One of two live contacts in a locking plug, from receptacle to wire.

- Datum: plug axis; z = 0 at the mating face, rearward positive; x outward, y across.
- Receptacle (fixed by standard; circle, widths and lengths still to be gauged against NEMA WD 6 before tooling): thickness 1.78 mm, outer radius 13.5 mm, tip at z = -21, y = ±5.2. Neck edge at y = -3.0 from z = 0 to a locking ledge at z = -10.2. Hole 3.5 mm at z = -16.5.
- Nylon holder: curved slot from z = 0 to 3, 0.08 mm tighter than the blade, which enters from behind.
- Terminal: flat face at x = 18. A No. 10-32 screw along x at y = 0.5, z = 20.5 tilts up to 4° on a ball seat of 5.5 mm radius. Wire to 4.4 mm lies inside, along z at y = 5.15, pressed with 750 N.
- Cover: roof at z = 26.55, with a locating pocket 1.7 mm deep at y = -5.5 to 1.5.
- 30 A, 30 K rise at most; 133 N pull.
- 400,000 a year.

Half-hard brass C260 conducts well enough, forms cleanly and keeps the locking ledge stiff. At this volume the blade is blanked, formed, coined and trimmed from 1.78 mm strip.

The neck has 8.2 × 1.78 = 14.6 mm², so 30 A gives 2.1 A/mm².

Behind the slot the blade widens to 13.4 mm. These shoulders stop it at z = 3 and carry the pull; 0.1 mm barbs on the root hold it against falling back. The shoulders are small: 133 N on about 3.6 mm² is 37 MPa in the nylon, to be tested.

The curved strip then flattens and steps out to a terminal plate 14.6 mm wide. Its 5.8 mm hole gives the 4.83 mm screw room to tilt, and a coined round seat, 0.3 mm deep, matches the ball. Four grooves across the wire, 0.25 mm deep, grip the strands. A tongue at the end enters the cover's pocket. The tip is bevelled on both faces to lead in.

The part in CadQuery (millimetres):

```python
"""Line blade."""

from math import atan2, sqrt, tan
import cadquery as cq

PLAY = 0.2
REACH = 80  # length of a through cut
BLADE_R, BLADE_T, BLADE_HOLE = 13.5, 1.78, 3.5
HOOK_Z, HOOK_BEVEL, TIP_R, TIP_BEVEL, CORNER_R = -10.2, (0.8, 0.5), 1, (0.45, 1.2), 0.5
LINE = (21, -5.2, -3.0, 5.2, (0, -16.5))
BARB, SHOULDER_W, BLEND_Z, JOG_Z, JOG_R = 0.1, 13.4, (3.5, 7), (8.7, 12.8), 3.5
PLATE_X, PLATE_W, PLATE_END, TONGUE_Y, TONGUE_H = 18, 14.6, 26.5, (-5.5, 1.5), 1.5
TERMINAL_Y, TERMINAL_Z, PLATE_HOLE, SEAT_DEPTH = 0.5, 20.5, 5.8, 0.3
SERRATIONS, SERRATION_PITCH, SERRATION_DEPTH, SERRATION_Y = 4, 2.5, 0.25, 4
BALL_R = 5.5
FACE_T = 3
BALL_Z = sqrt(BALL_R**2 - PLATE_HOLE**2 / 4) - SEAT_DEPTH  # the centre that a terminal screw rocks about, outside its plate


def rounded_polygon(points):
    """A polygon from (x, y, corner radius)."""
    corners = [p[:2] for p in points]
    sketch = cq.Sketch().polygon(corners + corners[:1])
    for x, y, r in points:
        if r:
            sketch = sketch.vertices(cq.selectors.NearestToPointSelector((x, y, 0))).fillet(r).reset()
    return sketch


def diamond(x, y, dx, dy):
    """The corners of a diamond about a point."""
    return [(x - dx, y), (x, y - dy), (x + dx, y), (x, y + dy)]


def arc_section(plane, half):
    """A blade's curved section, between two lines across it."""
    inner = BLADE_R - BLADE_T
    x_in, x_out = sqrt(inner**2 - half**2), sqrt(BLADE_R**2 - half**2)
    return (
        plane.moveTo(x_in, -half)
        .lineTo(x_out, -half)
        .threePointArc((BLADE_R, 0), (x_out, half))
        .lineTo(x_in, half)
        .threePointArc((inner, 0), (x_in, -half))
        .close()
    )


def blade_outline(sizes):
    """A blade seen from outside, as (across, along, corner radius). Its root is barbed, and its tongue enters the cover."""
    length, hook, neck, straight, _ = sizes
    wide, plate, end, r = SHOULDER_W / 2, PLATE_W / 2, PLATE_END + TONGUE_H, CORNER_R
    return [(straight, -length, TIP_R), (straight, FACE_T / 4, 0), (straight + BARB, FACE_T / 2, 0), (straight + BARB, FACE_T, 0),
            (wide, FACE_T, r), (wide, BLEND_Z[1], r), (plate, JOG_Z[1], r), (plate, PLATE_END, r), (TONGUE_Y[1], PLATE_END, 0), (TONGUE_Y[1], end, r),
            (TONGUE_Y[0], end, r), (TONGUE_Y[0], PLATE_END, 0), (-plate, PLATE_END, r), (-plate, JOG_Z[1], r),
            (-wide, BLEND_Z[1], r), (-wide, FACE_T, r), (hook - BARB, FACE_T, 0), (hook - BARB, FACE_T / 2, 0), (hook, FACE_T / 4, 0),
            (hook, 0, r), (neck, 0, r), (neck, HOOK_Z, r), (hook + HOOK_BEVEL[0], HOOK_Z, r), (hook, HOOK_Z - HOOK_BEVEL[1], r), (hook, -length, TIP_R)]


def jog_section(end):
    """The side view of the flat rear end, which steps outward to the terminal plate."""
    t = BLADE_T / 2
    shift = t * tan(atan2(PLATE_X - BLADE_R, JOG_Z[1] - JOG_Z[0]) / 2)
    return rounded_polygon([
        (BLADE_R, BLEND_Z[1], 0),
        (BLADE_R, JOG_Z[0] - shift, JOG_R - t),
        (PLATE_X, JOG_Z[1] - shift, JOG_R + t),
        (PLATE_X, end, 0),
        (PLATE_X - BLADE_T, end, 0),
        (PLATE_X - BLADE_T, JOG_Z[1] + shift, JOG_R - t),
        (BLADE_R - BLADE_T, JOG_Z[0] + shift, JOG_R + t),
        (BLADE_R - BLADE_T, BLEND_Z[1], 0),
    ])


def coin(strip, sizes):
    """Sinks the die into a blade: the lead-in on both faces of the tip, the screw's round seat, and serrations under the wire."""
    depth, run = TIP_BEVEL
    lead_in = (
        cq.Workplane("XZ")
        .polyline(diamond(BLADE_R, -sizes[0], depth, run)).close()
        .polyline(diamond(BLADE_R - BLADE_T, -sizes[0], depth, run)).close()
        .revolve(360, (0, 0, 0), (0, 1, 0))
    )
    seat = cq.Workplane("XY", origin=(PLATE_X + BALL_Z, TERMINAL_Y, TERMINAL_Z)).sphere(BALL_R)
    serrations = cq.Workplane("XZ", origin=(0, SERRATION_Y, 0))
    for i in range(SERRATIONS):
        z = TERMINAL_Z + (i - (SERRATIONS - 1) / 2) * SERRATION_PITCH
        serrations = serrations.polyline(diamond(PLATE_X - BLADE_T, z, SERRATION_DEPTH, 2 * SERRATION_DEPTH)).close()
    serrations = serrations.extrude(SERRATION_Y - PLATE_W / 2 - PLAY)
    return strip.cut(lead_in).cut(seat).cut(serrations)


def formed_strip(sizes):
    """The strip of a blade, curved in front, flat behind and coined, before it is trimmed."""
    half, tip = PLATE_W / 2 + 0.5, -sizes[0]
    front = arc_section(cq.Workplane("XY", origin=(0, 0, tip)), half).extrude(BLEND_Z[0] - tip)
    blend = (
        arc_section(cq.Workplane("XY", origin=(0, 0, BLEND_Z[0])), half)
        .workplane(offset=BLEND_Z[1] - BLEND_Z[0])
        .moveTo(BLADE_R - BLADE_T / 2, 0)
        .rect(BLADE_T, 2 * half)
        .loft(ruled=True)
    )
    rear = cq.Workplane("XZ").placeSketch(jog_section(PLATE_END + TONGUE_H)).extrude(half, both=True)
    return coin(front.union(blend).union(rear), sizes)


sizes = LINE

view = (
    rounded_polygon(blade_outline(sizes))
    .push([sizes[4]]).circle(BLADE_HOLE / 2, mode="s").reset()
    .push([(TERMINAL_Y, TERMINAL_Z)]).circle(PLATE_HOLE / 2, mode="s").reset()
)
blade = formed_strip(sizes).intersect(cq.Workplane("YZ").placeSketch(view).extrude(REACH))

result = blade
```
